- Purpose: the fixed axle on which one side of a robot's suspension rocks, 5 degrees each way, for years without grease.
- Datum: the outer face of the frame's inner wall; distances run outward.
- Inner end: stands flat on that wall, over an M8 weld nut.
- Outer end: enters a collar's socket, 16.02 mm wide, from 113 to 117 mm. The collar sits in a side rail centred at 124 mm.
- One M8 bolt passes from the collar to the nut and clamps everything endwise.
- Two polymer-lined bushes, 16.06 mm bore, are centred at 9 and 104 mm.
- Load: 900 N across the pin at 75 mm.
- It must go in and out endwise through the rail's 20 mm hole.
- 200 a year.

Lined bushes last only on a hard, smooth surface. Ground h6 shafting, 16 mm across and hardened, is sold that way, so the shop only cuts it to 117 mm, faces it and drills it. Grinding a pin of its own would add work and gain nothing.

The bore is 8.5 mm, which passes the M8 bolt freely. It is drilled from both ends through the soft core and leaves the hard skin whole. The pin has no head or thread, so it slides out through the rail once bolt and collar are gone.

Strength is not the limit. The outer bush carries about 626 N, and the rail takes about 544 N of the load 20 mm further out. The moment there is 544 × 20 = 10,900 N mm, and the hollow section's 370 mm³ gives 29 MPa.

Chamfers of 1 mm lead the pin through both bushes without scraping their lining.

The part in CadQuery (millimetres):

```python
"""Pivot pin. Goes in endwise through the side rail and is clamped to the frame's inner wall by one bolt, so that a whole rocker drops out."""

import cadquery as cq

PIN_D = 16
PIN_BORE = 8.5
PIN_L = 117

result = (
    cq.Workplane("XY")
    .circle(PIN_D / 2)
    .extrude(PIN_L)
    .faces("<Z or >Z")
    .edges()
    .chamfer(1)
    .cut(cq.Workplane("XY").circle(PIN_BORE / 2).extrude(PIN_L))
)
```
